In a painting arm's wrist, a belt pulley drives the wave generator of a flat 80:1 reducer. This part joins the two. Lengths are from the arm's middle plane, along the shaft.

- Wave generator: 44 to 53.5, bore 8 with a flat 3.5 from the centre.
- Two ball bearings 8 × 16 × 5, at 55.5 and 62.5, with a 2 mm spacer between them.
- Pulley: bore 8, hub from 67.5 to 78.3, with a 2 × 2 × 8 key from 69 to 77. The belt's middle is at 77.
- Generator and pulley are each held by a washer and an M3 screw from their own end, and must not creep.
- Up to 5,500 rpm both ways. The joint's peak of 51 N m gives 0.64 N m here. Belt pull about 120 N.
- 1,200 a year.

Everything on this shaft has an 8 mm bore, so it is one plain diameter with a single collar, turned from 42CrMo4. The flat and the keyway are then milled.

The collar is 10.5 mm across and 2 mm wide, between generator and first bearing. Both end screws pull against it. The shaft is 33.8 mm long, 0.2 mm short of the generator's end and 0.3 mm short of the pulley's. The washers therefore bear on those parts and not on the shaft, and nothing can creep.

Torque passes through a 0.5 mm flat at the generator and a keyway 1.2 mm deep at the pulley. Stress is low. The belt pulls 12 mm beyond the outer bearing's middle, which gives 120 × 12 / 50 = 29 MPa of bending in 8 mm. The bores of the bought parts set the diameter, not strength. Each end has an M3 thread, 8 mm deep.

The part in build123d (millimetres):

```python
"""Bend shaft."""

import math
from collections import namedtuple
from build123d import *

Round = namedtuple("Round", "u v r")
Flat = namedtuple("Flat", "name side level outline height")
Bore = namedtuple("Bore", "name side level centre d depth lead", defaults=(0.5,))
Holes = namedtuple("Holes", "name side level spots d depth kind", defaults=("drill",))
Contour = namedtuple("Contour", "name side level outline depth roughing", defaults=((),))
Slot = namedtuple("Slot", "name side level ends width depth")
BackFace = namedtuple("BackFace", "name side level centre d depth")  # it looks away from side, and is cut through its bore
Grooves = namedtuple("Grooves", "name side level count tooth depth")
Turned = namedtuple("Turned", "outside inside", defaults=([],))  # profiles of (diameter, z) or (diameter, z, chamfer), z rising
Key = namedtuple("Key", "shaft width in_shaft in_hub start end")


def box(u0, u1, v0, v1, r=0):
    return [(u0, v0, r), (u1, v0, r), (u1, v1, r), (u0, v1, r)]


def pulley_d(count, tooth):
    return round(count * tooth.pitch / math.pi - 2 * tooth.land, 2)


CENTRE = (0, 0)
CUTTER_R = 10
PITCH = {3: 0.5, 4: 0.7, 5: 0.8, 6: 1, 8: 1.25, 10: 1.5, 12: 1.75, 16: 2}
BEND_KEY = Key(8, 2, 1.2, 1, 69, 77)  # DIN 6885 A
FLAT = 0.5
BEND_SHAFT = Turned([(8, 44.2, 0.4), (8, 53.5), (10.5, 53.5), (10.5, 55.5), (8, 55.5), (8, 78, 0.5)])


def keyway(side, key):
    return Slot("keyway", side, (1 if side[0] == "+" else -1) * key.shaft / 2, [(0, key.start + key.width / 2), (0, key.end - key.width / 2)], key.width, key.in_shaft)


BEND_SHAFT_CUTS = [
    Flat("generator flat", "+X", 4 - FLAT, box(-20, 20, 28, 53, CUTTER_R), 1),
    keyway("+X", BEND_KEY),
    Holes("end screw", "-Z", 44.2, [CENTRE], 3, 8, "tap"),
    Holes("pulley screw", "+Z", 78, [CENTRE], 3, 8, "tap"),
]
Arc = namedtuple("Arc", "centre r start end")


def plane(side, level):
    """The sketch plane of a side."""
    return {"X": Plane.YZ.offset(level), "Y": Plane.XZ.offset(-level), "Z": Plane.XY.offset(level)}[side[-1]]


def way(side):
    return Vector(*(float(a == side[1]) for a in "XYZ")) * (1 if side[0] == "+" else -1)


def seat(side, level, spot=CENTRE, turn=0):
    """A place on a face, with z looking out of it."""
    flat = plane(side, level)
    return Location(Plane(flat.from_local_coords(spot), flat.x_dir, way(side))) * Rot(0, 0, turn)


def arcs(outline, inset=0.0, least=0.0):
    """The outline as arcs between straight lines, set in by inset; hollow arcs have a negative radius."""
    points = [complex(u, v) for u, v, _ in outline]
    if len(outline) == 1:
        r = outline[0].r - inset
        return [Arc(points[0], r, points[0] + r, points[0] + r)]
    radii = [c.r if isinstance(c, Round) else 0 for c in outline]
    normals = []
    for a, b, ra, rb in zip(points, points[1:] + points[:1], radii, radii[1:] + radii[:1]):
        slant = (ra - rb) / abs(b - a)
        normals.append((b - a) / abs(b - a) * complex(slant, -math.sqrt(1 - slant * slant)))
    out = []
    for corner, point, before, after in zip(outline, points, normals[-1:] + normals, normals):
        hand = 1 if isinstance(corner, Round) or (after / before).imag > 0 else -1
        r = hand * max(corner[2] - hand * inset, min(least, corner.r) if isinstance(corner, Round) else least) if corner[2] else 0
        centre = point if isinstance(corner, Round) else point - (r + inset) * (before + after) / (1 + (after / before).real)
        out.append(Arc(centre, r, centre + r * before, centre + r * after))
    return out


def sketch(outline, side="Z", level=0.0, inset=0.0):
    """The face inside an outline, on a side's plane."""
    rounds, edges = arcs(outline, inset, least=1.5), []
    if len(rounds) == 1:
        edges.append(Edge.make_circle(rounds[0].r, Plane((*outline[0][:2], 0))))
    else:
        for arc, following in zip(rounds, rounds[1:] + rounds[:1]):
            if arc.r:
                middle = arc.centre - 1j * arc.r * (arc.end - arc.start) / abs(arc.end - arc.start)
                edges.append(Edge.make_three_point_arc(*((p.real, p.imag) for p in (arc.start, middle, arc.end))))
            edges.append(Edge.make_line(*((p.real, p.imag) for p in (arc.end, following.start))))
    return plane(side, level) * Face(Wire(edges))


def prism(outline, side, start, end, draft=0.0, edge=0.0, inset=0.0):
    """An outline drawn out from start to end, narrowing by draft, its far edge rounded."""
    along = way(("+" if end > start else "-") + side[-1])
    face, height = sketch(outline, side, start, inset), abs(end - start)
    if draft:
        far = sketch(outline, side, end, inset + height * math.tan(math.radians(draft)))
        solid = Solid.make_loft([face.outer_wire(), far.outer_wire()], ruled=True)
    else:
        solid = Solid.extrude(face, along * height)
    if edge:
        solid = solid.fillet(edge, solid.faces().sort_by(Axis((0, 0, 0), along))[-1].edges())
    return solid


def pocket(*sizes, **more):
    add(prism(*sizes, **more), mode=Mode.SUBTRACT, clean=False)


def turned(profile):
    """A profile of (diameter, z) or (diameter, z, chamfer), turned about z."""
    return Solid.revolve(Face(Wire.make_polygon([(d / 2, 0, z) for d, z in chamfered(profile)])), 360, Axis.Z)


def chamfered(profile):
    out = []
    for before, (d, z, *size), after in zip(profile[-1:] + profile, profile, profile[1:] + profile[:1]):
        for other in (before, after) if size and size[0] else ():
            step = complex((other[0] - d) / 2, other[1] - z)
            step *= size[0] / abs(step)
            out.append((d + 2 * step.real, z + step.imag))
        if not (size and size[0]):
            out.append((d, z))
    return out


def groove(count, tooth):
    """A pulley's groove on +x, with its round bottom and the rounded tips beside it."""
    rim, half, mouth, tip = pulley_d(count, tooth) / 2, 0.47 * tooth.pitch, 1.05 * tooth.r, tooth.pitch / 10
    return [(rim + 2, -half, 0), (rim + 2, half, 0), (rim, half, 0), (rim, mouth, tip), Round(rim - tooth.depth + tooth.r, 0, tooth.r), (rim, -mouth, tip), (rim, -half, 0)]


def machine(cuts):
    """Takes faces, bores and holes off the part that is being built."""
    holes = []
    for cut in cuts:
        if isinstance(cut, Flat):
            pocket(cut.outline, cut.side, cut.level, cut.level + (cut.height + 0.5) * (1 if cut.side[0] == "+" else -1))
            continue
        if isinstance(cut, Contour):
            floor = cut.level - sum(way(cut.side)) * cut.depth
            add(prism(cut.outline, cut.side, cut.level, floor, inset=-2 * CUTTER_R) - prism(cut.outline, cut.side, cut.level, floor), mode=Mode.SUBTRACT)
            continue
        if isinstance(cut, Slot):
            out = sum(way(cut.side))
            pocket([Round(*spot, cut.width / 2) for spot in cut.ends], cut.side, cut.level - out * cut.depth, cut.level + out)
            continue
        if isinstance(cut, Grooves):
            one = prism(groove(cut.count, cut.tooth), cut.side, cut.level, cut.level - sum(way(cut.side)) * cut.depth)
            holes += [Rot(0, 0, 360 * k / cut.count) * one for k in range(cut.count)]
            continue
        d, depth = cut.d, cut.depth
        if isinstance(cut, BackFace):
            spots, profile = [cut.centre], [(0, 0), (0, -depth), (d, -depth), (d, 0)]
        elif isinstance(cut, Bore):
            spots, mouth = [cut.centre], [(d, -cut.lead), (d + 2 * cut.lead, 0)] if cut.lead else [(d, 0)]
            profile = [(0, 0), (0, -depth), (d, -depth), *mouth]
        elif cut.kind == "tap":
            spots, core, drilled = cut.spots, d - PITCH[d], depth + 2.5 * PITCH[d]
            profile = [(0, 0), (0, -drilled - 0.18 * core), (core, -drilled), (core, -depth), (d, -depth), (d, 0)]
        else:
            spots, profile = cut.spots, [(0, 0), (0, -depth), (d, -depth), (d, 0)]
        holes += [seat(cut.side, cut.level, spot) * turned(profile) for spot in spots]
    if holes:
        add(holes, mode=Mode.SUBTRACT, clean=False)


def section_of(piece):
    """The closed profile of a turned piece."""
    return piece.outside + (piece.inside[::-1] or [(0, piece.outside[-1][1]), (0, piece.outside[0][1])])


piece = BEND_SHAFT
cuts = BEND_SHAFT_CUTS

with BuildPart() as part:
    add(turned(section_of(piece)))
    machine(cuts)

result = part.part
```
